- Joins the feet of two corner posts, 707 apart, at the front and again at the rear of a switchgear cabinet. It rests on the floor sheet, and is welded to it and to the posts.
- Heights below are from the floor's top; sideways places are from the cabinet's middle.
- Front only, hinge brackets: M6 screws 54 up, at 318 and 340 to each side. The main door, about 23 kg, hangs on the right bracket, 12.5 in front of the rail and 377 to the right.
- Front only, door gasket: it presses on the rail's face from 76 to 88 up.
- Front only, door stay: a 16 mm round boss stands 93 up, 240 to the right and 20 behind the face. The stay pulls on it with 0.4 kN.
- Front only, plinth: its upper flange meets the face 34 to 36 up, and it boxes in the face below.
- Damp rooms, up to 40 °C.
- Quantity: 1,200 a year.

One rail has to close the frame at the floor, back the door's gasket and carry the hinge and the stay. I fold it from 2 mm DC01 as a channel, 707 long, 93 high and 40 deep, open toward the inside so that powder reaches into the fold. Once the frame is welded, powder can't reach the underside on the floor sheet, nor the front rail's face behind the plinth. Both need a weld-through zinc primer before welding, or they will rust in a damp room.

The height follows from the boss and the gasket. The bend leaves the face flat up to 89, just above the gasket's 88. The upper flange gives the boss a seat: it stands 12 to 28 behind the face, clear of the bend and of the free edge.

The door's weight tips its bracket forward with only 226 N x 12.5 mm = 2.8 N·m. It also hangs 48 mm outside the middle of the two screws, and so twists the bracket along the face with 226 N x 48 mm = 10.8 N·m. With the screws 22 mm apart, the outer one takes 493 N + 113 N = 606 N in shear, which is little for an M6. However, 2 mm of sheet holds just two turns of an M6 thread. The four holes are therefore 8.7 mm, for press-in nuts.

The same rail goes in at the rear, where its holes stay empty. That saves a second laser program and a second part to stock.

The model, in build123d:

```python
"""Base cross rail.

X runs along the rail from its middle, Y is up from its mid-height, 46.5 above the floor's top, and Z points out of its face.
BASE_RAIL and the door heights count from the floor's underside, 2 below its top.
"""

import math
from build123d import *

def polar(radius, angle):
    return Vector(radius * math.cos(math.radians(angle)), radius * math.sin(math.radians(angle)))


def bearing(way):
    return math.degrees(math.atan2(way.Y, way.X))


def grid(xs, ys, centre=(0, 0)):
    return [Vector(centre) + (x, y) for x in xs for y in ys]


def pair(apart):
    return -apart / 2, apart / 2


SKIN = 1.5
STEEL = 2
WIDTH = 800
HEIGHT = 2250
SIDE = WIDTH / 2 - SKIN
POST_W = 45
INNER = SIDE - POST_W
RAIL_FLANGE = 40
BASE_RAIL = (STEEL, 95)
MAIN_DOOR = (70, 1644)
UPPER_DOOR = (1672, 2172)
DOOR_GAP = 1
BRACKET_SCREW_X = (-22, 0, 22)
BRACKET_H, BRACKET_X = UPPER_DOOR[0] - MAIN_DOOR[1] - 2 * DOOR_GAP, 340
BRACKET_Z = (MAIN_DOOR[0] - DOOR_GAP - BRACKET_H / 2, MAIN_DOOR[1] + DOOR_GAP + BRACKET_H / 2)
BRACKET_SCREWS = [side * (BRACKET_X + x) for side in (-1, 1) for x in BRACKET_SCREW_X[:2]]
PLANES = {"x": (Plane.YZ, 1), "y": (Plane.XZ, -1), "z": (Plane.XY, 1)}
ORIGIN = Vector(0, 0)


def circles(d, *centres):
    with BuildSketch() as sketch:
        with Locations(*centres or [ORIGIN]):
            Circle(d / 2)
    return sketch.sketch


def folded(corners, t, radii=None):
    """The section of a folded strip, from the corners of its middle line and their inside radii."""
    corners = [Vector(corner) for corner in corners]
    ways = [bearing(b - a) for a, b in zip(corners, corners[1:])]
    with BuildSketch() as sketch:
        with BuildLine():
            for side in (-t / 2, t / 2):
                here = corners[0] + polar(side, ways[0] + 90)
                for corner, before, after, inside in zip(corners[1:], ways, ways[1:], radii or [t] * len(ways)):
                    turn = (after - before + 180) % 360 - 180
                    radius = math.copysign(inside + t / 2, turn)
                    centre = corner + polar(radius / math.cos(math.radians(turn / 2)), before + turn / 2 + 90)
                    bend = ThreePointArc(*(centre + polar(side - radius, before + turn * share + 90) for share in (0, 0.5, 1)))
                    Line(here, bend @ 0)
                    here = bend @ 1
                Line(here, corners[-1] + polar(side, ways[-1] + 90))
            for end in (0, -1):
                Line(*(corners[end] + polar(side, ways[end] + 90) for side in pair(t)))
        make_face()
    return sketch.sketch


def trough(web, flange, t, r=None):
    """A channel's section, with the outside of its web on the origin; a negative flange hangs down."""
    x, y = (web - t) / 2, math.copysign(t / 2, flange)
    return folded([(-x, flange), (-x, y), (x, y), (x, flange)], t, [r or t] * 2)


def pad(sketch, axis, start, end, mode=Mode.ADD):
    """Extrudes a sketch between two places on an axis."""
    plane, sign = PLANES[axis]
    extrude(plane.offset(sign * min(start, end)) * sketch, amount=abs(end - start), dir=plane.z_dir * sign, mode=mode)


def cut(sketch, axis="z", start=-HEIGHT, end=HEIGHT):
    pad(sketch, axis, start, end, Mode.SUBTRACT)


def channel(length, web, flange=RAIL_FLANGE, t=STEEL, holes=None, r=None):
    """Along X, with its web on z = 0."""
    with BuildPart() as piece:
        pad(trough(web, flange, t, r), "x", *pair(length))
        if holes:
            cut(holes, "z", -t, t)
    return piece.part


def middle(span):
    return sum(span) / 2


def extent(span):
    return span[1] - span[0]


span = BASE_RAIL
holes = circles(8.7, *grid(BRACKET_SCREWS, BRACKET_Z[:1]))

result = channel(2 * INNER, extent(span), -RAIL_FLANGE, holes=Pos(0, -middle(span)) * holes)
```
